This link works the port oar of a toy rowing boat. A crank drives its after end round, its forward end slides on a fixed pin, and in between it carries the oar's handle. Measure from the crank pin's axis, forward and up.
- Crank bush: 4.4 mm across, on a 9.5 mm throw; 3 mm between its side faces.
- Guide pin: 4.4 mm across, between 93.4 and 112.4 mm forward during a turn. It has a fixed head 6.8 mm across; side faces also 3 mm apart.
- The link goes on over that head by hand, before it's joined to the crank, and must not come off in use.
- Oar handle: 3 mm round, held 46.4 mm forward and 18 mm up. It slides through and leans up to 32° from square, every way.
- Design load: 5.8 N fore and aft at the handle.
- Splashes and sunlight. 50,000 a year.

One flat ABS moulding, 2.4 mm thick, fits between the side faces with 0.3 mm free on each side.

The guide runs in a slot 4.7 mm wide. Its after end opens into a 7.2 mm keyhole, 89 mm from the crank pin, which passes the head. In use the pin never comes nearer than 93.4 mm, so the link can't slip off once the crank holds it.

A hollow-sided triangle carries the eye above the bar. The eye is 4.2 mm at its narrow land and flares at 38° to both faces, more than the handle's 32°, so the handle bears on the land and not on an edge.

Bar and triangle are thinned to a 1.3 mm web inside a 1.2 mm rim, and a window lightens the triangle. That keeps the depth that carries bending without thick plastic that would sink. The recess is on the inner face, so the side that shows is flat.

The model, in OpenSCAD:

```openscad
// Port link.

$fn = 96;

PLAY = 0.2;  // running fit, on the diameter
LEAD = 0.3;  // lead-in chamfer
PIN_D = 4.4;
PIN_HEAD_D = 6.8;
LINK_T = 2.4;
LINK_WEB = 1.3;
LINK_W = 7.8;
LINK_RIM = 1.2;
EYE = [46.4, 18];
EYE_R = 4.6;
KEYHOLE_X = 89;
SLOT_END = 113.2;
BRACKET = [[4, 3.5], [27, 8.5], [43.5, 21.4], [50.9, 18.8], [52.6, 9], [60, 3.5]];
WINDOW = [[33, 4.4], [47.4, 4.4], [45.2, 11.4]];
// the eyes in which a handle slides and swings
THROAT_D = 4.2;
THROAT_LAND = 0.6;
THROAT_FLARE = 38;
eps = 0.01;

// Centre of the circle through three points.
function arc_centre(a, b, c) =
    let (
        d = 2 * (a.x * (b.y - c.y) + b.x * (c.y - a.y) + c.x * (a.y - b.y)),
        aa = a * a,
        bb = b * b,
        cc = c * c
    )
    [
        (aa * (b.y - c.y) + bb * (c.y - a.y) + cc * (a.y - b.y)) / d,
        (aa * (c.x - b.x) + bb * (a.x - c.x) + cc * (b.x - a.x)) / d
    ];

// Points of the arc from p[0] through p[1] to p[2], less than a half turn.
function arc(p, steps = 32) =
    let (
        o = arc_centre(p[0], p[1], p[2]),
        r = norm(p[0] - o),
        start = atan2(p[0].y - o.y, p[0].x - o.x),
        end = atan2(p[2].y - o.y, p[2].x - o.x),
        sweep = (end - start + 540) % 360 - 180
    )
    [for (i = [0:steps]) let (t = start + sweep * i / steps) o + r * [cos(t), sin(t)]];

// A slot along X, between the centres of its ends.
module slot(from, to, width) {
    hull()
        for (x = [from, to])
            translate([x, 0]) circle(d = width);
}

// A cored hole down from the origin, with a lead-in at its mouth.
module bore(d, depth) {
    translate([0, 0, -depth - eps])
        cylinder(d = d, h = depth + 2 * eps);
    translate([0, 0, -LEAD])
        cylinder(d1 = d, d2 = d + 2 * (LEAD + eps), h = LEAD + eps);
}

// A hole that flares to both sides, so that an oar's handle can swing in it.
module throat(thickness) {
    mouth = THROAT_D + (thickness - THROAT_LAND) * tan(THROAT_FLARE);
    rotate_extrude()
        polygon([
            [0, -thickness / 2 - eps],
            [mouth / 2, -thickness / 2 - eps],
            [mouth / 2, -thickness / 2],
            [THROAT_D / 2, -THROAT_LAND / 2],
            [THROAT_D / 2, THROAT_LAND / 2],
            [mouth / 2, thickness / 2],
            [mouth / 2, thickness / 2 + eps],
            [0, thickness / 2 + eps]
        ]);
}

// The hollow-sided triangle that carries a link's eye.
module bracket(inset) {
    aft = [for (i = [0:2]) BRACKET[i] + inset * [0.5, -0.95]];
    fore = [for (i = [3:5]) BRACKET[i] + inset * [-0.95, -0.5]];
    polygon(concat(arc(aft), arc(fore), [[fore[2].x, 0], [aft[0].x, 0]]));
}

module outline() {
    slot(0, SLOT_END, LINK_W);
    translate(EYE) circle(EYE_R);
    translate([KEYHOLE_X, 0]) circle(PIN_HEAD_D / 2 + 2);
    bracket(0);
}

module recess() {
    difference() {
        union() {
            translate([0, -LINK_W / 2 + LINK_RIM])
                square([KEYHOLE_X - PIN_HEAD_D, LINK_W - 2 * LINK_RIM]);
            bracket(LINK_RIM);
        }
        for (at = [[0, 0], EYE])
            translate(at) circle(EYE_R + 0.2);
    }
}

module openings() {
    offset(r = 0.8) offset(delta = -0.8) polygon(WINDOW);
    slot(KEYHOLE_X, SLOT_END, PIN_D + 0.3);
    translate([KEYHOLE_X, 0]) circle(d = PIN_HEAD_D + 0.4);
}

// From the crank pin at the origin to the guide slot along X; the flat side, +Z, faces out.
module starboard_link() {
    difference() {
        linear_extrude(LINK_T, center = true)
            difference() {
                outline();
                openings();
            }
        translate([0, 0, -LINK_T / 2 - eps])
            linear_extrude(LINK_T - LINK_WEB + eps) recess();
        translate([0, 0, LINK_T / 2]) bore(PIN_D + PLAY, LINK_T);
        translate(EYE) throat(LINK_T);
    }
}

module port_link() {
    mirror([0, 0, 1]) starboard_link();
}

port_link();
```
